In two joints of a robot arm, a gear's output is screwed to an aluminium web. A small part must centre the one on the other and hold the inner bearing of the gear's input shaft. Heights are from the web's face, toward the gear.

- Web: 6 mm thick, with a 14 mm bore. The part must stay in it for good.
- Gear output: a 16 mm bore that slides on from the gear's side.
- Bearing: 13 mm outside, 5 mm wide, from 2 to 7; a 0.5 mm shim lies under its outer ring.
- The shaft pushes inward with about 80 N.
- Screws carry the joint's torque, not this part.
- 2,000 a year, two per arm.

Three diameters have to share one axis within a few millimetres of height, so this is a turned part. Shank and head are cut in one chucking, and the bearing seat is bored in soft jaws that grip it true.

The shank is 0.02 mm larger than the web's bore and is pressed in. It stops 0.5 mm short of the web's far face, so nothing stands out there. The head is 15.99 mm across and guides the gear's output with 0.01 mm of play.

Between the head and the 13 mm bearing only 1.5 mm of wall remains. I use C45 steel, which keeps its shape at that thickness when the bush is pressed in and the gear slides over it.

The seat's floor lies at 1.5 mm, so the shim brings the bearing to 2 mm, and the shaft's push goes through the shim into the web. An 8 mm hole runs through the middle.

CAD program (build123d, mm):

```python
"""Centring bush."""

import math
from collections import namedtuple
from build123d import *

PRESS = 0.01
LEAD_IN = 0.5
SEAT_PLAY, PILOT_PLAY = 0.01, 0.01  # an outer ring in its H7 seat; the H7/h6 pilots that centre a gear
SHIM = 0.5  # under an outer ring, picked to leave 0.02 to 0.05 of end play
KEY = 2
KEY_IN_HUB = 1
PITCH = {2.5: 0.45, 3: 0.5, 4: 0.7, 5: 0.8, 6: 1, 8: 1}
GLAND = (1.5, 0.8)  # a face groove that squeezes a 1 mm O-ring by a fifth
WEB = 6
OUTPUT_BORE = 16
CENTRING_BORE = 14
CENTRING_FLOOR = 1.5
Bearing = namedtuple("Bearing", "bore d wide shoulder")
B686 = Bearing(6, 13, 5, 8.2)


def contour(circles, inset=0.0):
    """The closed outline round a chain of circles, moved inward by inset."""
    rings = [(Vector(x, y), r - inset) for x, y, r in circles]
    pairs = list(zip(rings, rings[1:] + rings[:1]))
    normals = [math.atan2((b - a).Y, (b - a).X) - math.acos((ra - rb) / (b - a).length) for (a, ra), (b, rb) in pairs]

    def on(ring, angle):
        return ring[0] + Vector(math.cos(angle), math.sin(angle)) * ring[1]

    edges = []
    for k, (ring, following) in enumerate(pairs):
        start, end = normals[k - 1], normals[k]
        turn = (end - start) % math.tau if ring[1] > 0 else -((start - end) % math.tau)
        edges.append(Edge.make_three_point_arc(on(ring, start), on(ring, start + turn / 2), on(ring, end)))
        edges.append(Edge.make_line(on(ring, end), on(following, end)))
    return Wire(edges)


def oblong(u, v, radius):
    """The chain of circles of a rounded rectangle."""
    return [(u[0] + radius, v[0] + radius, radius), (u[1] - radius, v[0] + radius, radius), (u[1] - radius, v[1] - radius, radius), (u[0] + radius, v[1] - radius, radius)]


def prism(circles, start, end, plane=Plane.XY, inset=0.0):
    return Solid.extrude(plane.offset(start) * Face(contour(circles, inset)), plane.z_dir * (end - start))


def block(x=(-400, 400), y=(-400, 400), z=(-400, 400)):
    (x0, x1), (y0, y1), (z0, z1) = sorted(x), sorted(y), sorted(z)
    return Solid.make_box(x1 - x0, y1 - y0, z1 - z0, Plane((x0, y0, z0)))


def spun(profile, plane=Plane.XY):
    """A profile of (radius, height) corners revolved about the plane's normal."""
    return plane * Solid.revolve(Face(Wire.make_polygon([(r, 0, z) for r, z in profile])), 360, Axis.Z)


Facing = namedtuple("Facing", "name plane u v")
Pocket = namedtuple("Pocket", "name plane u v depth radius")
Slot = namedtuple("Slot", "name plane path wide depth")
Keyway = namedtuple("Keyway", "name plane bore")
Gland = namedtuple("Gland", "name plane bore")
Holes = namedtuple("Holes", "name plane points d depth kind through", defaults=("drill", False))
TAP_RUN_OUT, DRILL_POINT = 3, 0.18  # pitches drilled past a blind thread; height of the point in diameters


def hole_profile(holes):
    r, depth = holes.d / 2, holes.depth
    if holes.through or holes.kind == "spot face":
        return [(0, 0), (r, 0), (r, -depth), (0, -depth)]
    core = round(holes.d - (PITCH[holes.d] if holes.kind == "tap" else 0.2), 2)
    floor = depth + (TAP_RUN_OUT * PITCH[holes.d] if holes.kind == "tap" else 1)
    return [(0, 0), (r, 0), (r, -depth), (core / 2, -depth), (core / 2, -floor), (0, -floor - DRILL_POINT * core)]


def slot_outline(slot):
    """The round-ended outline of a straight or curved slot, on its plane."""
    path, r = slot.path, slot.wide / 2
    left, right = ([path @ t + Vector(0, 0, side * r).cross(path % t) for t in (0, 0.5, 1)] for side in (1, -1))
    flanks = [Edge.make_three_point_arc(*flank) if path.geom_type == GeomType.CIRCLE else Edge.make_line(flank[0], flank[2]) for flank in (left, right[::-1])]
    ends = [Edge.make_three_point_arc(left[2], path @ 1 + (path % 1) * r, right[2]), Edge.make_three_point_arc(right[0], path @ 0 - (path % 0) * r, left[0])]
    return slot.plane * Wire([flanks[0], ends[0], flanks[1], ends[1]])


def removed_by(feature):
    """The solids that a feature takes away."""
    plane = feature.plane
    if isinstance(feature, Facing):
        return [plane * block(feature.u, feature.v, (0, 30))]
    if isinstance(feature, Pocket):
        return [prism(oblong(feature.u, feature.v, feature.radius), -feature.depth, 0, plane)]
    if isinstance(feature, Slot):
        return [Solid.extrude(Face(slot_outline(feature)), plane.z_dir * -feature.depth)]
    if isinstance(feature, Keyway):
        return [plane * block((0, feature.bore / 2 + KEY_IN_HUB), (-KEY / 2, KEY / 2))]
    if isinstance(feature, Gland):
        return [spun(sleeve(feature.bore / 2, feature.bore / 2 + GLAND[0], -GLAND[1], 0), plane)]
    if isinstance(feature, Holes):
        profile = hole_profile(feature)
    else:
        r = feature.d / 2
        mouth = [(r + LEAD_IN, 0), (r, -LEAD_IN)] if feature.fit else [(r, 0)]
        profile = [(0, 0), *mouth, (r, -feature.depth), (0, -feature.depth)]
    return [plane * Pos(u, v) * spun(profile) for u, v in feature.points]


def machine(features):
    """Cuts faces, bores, pockets and holes from the part that is being built."""
    for feature in features:
        add(removed_by(feature), mode=Mode.SUBTRACT, clean=False)


def turned(profile):
    """Revolves a profile of (radius, height) corners into the part that is being built."""
    with BuildSketch(Plane.XZ) as section:
        with BuildLine():
            Polyline(*profile, close=True)
        make_face()
    revolve(section.sketch, Axis.Z)


Turned = namedtuple("Turned", "profile features")
BREAK = 0.3


def sleeve(inner, outer, bottom, top):
    return [(inner, bottom), (outer, bottom), (outer, top), (inner, top)]


def centring_bush():
    """Pressed into a web, it centres the reducer's output and holds the inner bearing of the input shaft; z = 0 lies on the web."""
    shank, head, seat, bore = CENTRING_BORE / 2 + PRESS, (OUTPUT_BORE - PILOT_PLAY) / 2, (B686.d + SEAT_PLAY) / 2, 4
    foot, top = 0.5 - WEB, CENTRING_FLOOR + SHIM + B686.wide
    return Turned([(bore, foot), (shank - LEAD_IN, foot), (shank, foot + LEAD_IN), (shank, 0), (head, 0), (head, top - LEAD_IN), (head - LEAD_IN, top),
                   (seat + BREAK, top), (seat, top - BREAK), (seat, CENTRING_FLOOR), (bore, CENTRING_FLOOR)], [])


piece = centring_bush()

with BuildPart() as part:
    turned(piece.profile)
    machine(piece.features)

result = part.part
```
